The narrow control strip of a rack power system needs a front panel on its right half, through which sensor leads plug in.

Datum: middle of the box's front lower edge; x right, y rearward, z up, mm.

- Front face flush with its neighbours at y -12; the box's front is y 0.
- Neighbours: controller ends at x -1.5, front cover starts at z 45.5, modules below end at z -0.5, the box's side is x 221.5.
- Four standoffs with M3 threads, end faces y -10.5, at x 11 and 211, z 11 and 34.
- Five sensor sockets in a row fill x 127 to 193, z 17.6 to 23.7, with their mouths at y -12.
- Plugs are pushed in by hand; the sockets' own board takes that force.
- Visible from the aisle: dark, scratch-resistant, no sharp edges.
- Dry room; 300 a year.

The standoffs end 1.5 mm behind the front plane, so a 1.5 mm sheet comes out flush. I choose mild steel DC01, punched, countersunk, bent and powder coated, because the face is on show.

All four edges fold back 12 mm to the box. That stiffens a panel 221 mm long and only 44 mm high, closes the view into the strip, and turns the cut edges away from hands.

The panel leaves 1 mm to the front cover, 1 mm to the modules and 2 mm to the controller, so coated edges do not rub.

One window serves all five sockets. At 67.5 x 7.6 mm it leaves 0.75 mm round the row, for paint and for the position of the board behind. Separate windows with that play would run into each other, as the sockets stand only 1 mm apart. Four countersunk M3 screws keep the face nearly flat.

The model, in OpenSCAD:

```openscad
// Right panel.

$fn = 96;

HALF = 221.5;
SHEET = 1.5;
FRONT = -12;
CLEAR = [[3, 3.4], [4, 4.5], [6, 6.6], [8, 9], [10, 11]];
SUNK = [[3, 5.6], [4, 7.4]];
PLAY = 1;  // the window is half of this wider and 1.5 times this higher than the row of sockets
BEND = 2 * SHEET;  // outer radius of a fold
EPS = 0.01;

function grid(us, vs) = [for (u = us, v = vs) [u, v]];

SEAM_X = 211;
STRIP_H = 44.5;
STRIP_ROWS = [11, 34];
RIGHT_HOLES = grid([11, SEAM_X], STRIP_ROWS);
SENSOR_X = 160;
SENSOR_PITCH = 13.4;
SENSOR_Z = 16;
PCB_T = 1.6;
PLUG_H = 6.1;

function arc(centre, r, start, end, steps = $fn / 4) = [
    for (i = [0 : steps])
        let (a = start + (end - start) * i / steps)
            centre + r * [cos(a), sin(a)]
];

// A sheet with a bend and its leg on two opposite sides.
module channel(low, high, length) {
    low_centre = [low + BEND, FRONT + BEND];
    high_centre = [high - BEND, FRONT + BEND];

    linear_extrude(height = length)
        polygon(concat(
            [[low, 0]],
            arc(low_centre, BEND, 180, 270),
            arc(high_centre, BEND, 270, 360),
            [[high, 0], [high - SHEET, 0]],
            arc(high_centre, BEND - SHEET, 360, 270),
            arc(low_centre, BEND - SHEET, 270, 180),
            [[low + SHEET, 0]]
        ));
}

// A sheet folded back on all four sides, open at the corners.
module front_pan(x, z) {
    // sides
    translate([0, 0, z[0] + BEND])
        channel(x[0], x[1], z[1] - z[0] - 2 * BEND);
    // top and bottom
    translate([x[1] - BEND, 0, 0])
        rotate([0, -90, 0])
            channel(z[0], z[1], x[1] - x[0] - 2 * BEND);
}

// Hole along +z through the sheet, with a 90 degree countersink at z = 0.
module csk_hole(d, csk_d) {
    translate([0, 0, -EPS]) {
        cylinder(d = d, h = SHEET + 2 * EPS);
        cylinder(r1 = csk_d / 2 + EPS, r2 = 0, h = csk_d / 2 + EPS);
    }
}

module panel() {
    difference() {
        front_pan([0.5, HALF], [0.5, STRIP_H]);

        for (p = RIGHT_HOLES)
            translate([p[0], FRONT, p[1]])
                rotate([-90, 0, 0])
                    csk_hole(lookup(3, CLEAR), lookup(3, SUNK));

        translate([SENSOR_X, FRONT + SHEET / 2, SENSOR_Z + PCB_T + PLUG_H / 2])
            cube([5 * SENSOR_PITCH + PLAY / 2, SHEET + 2 * EPS, PLUG_H + 1.5 * PLAY], center = true);
    }
}

panel();
```
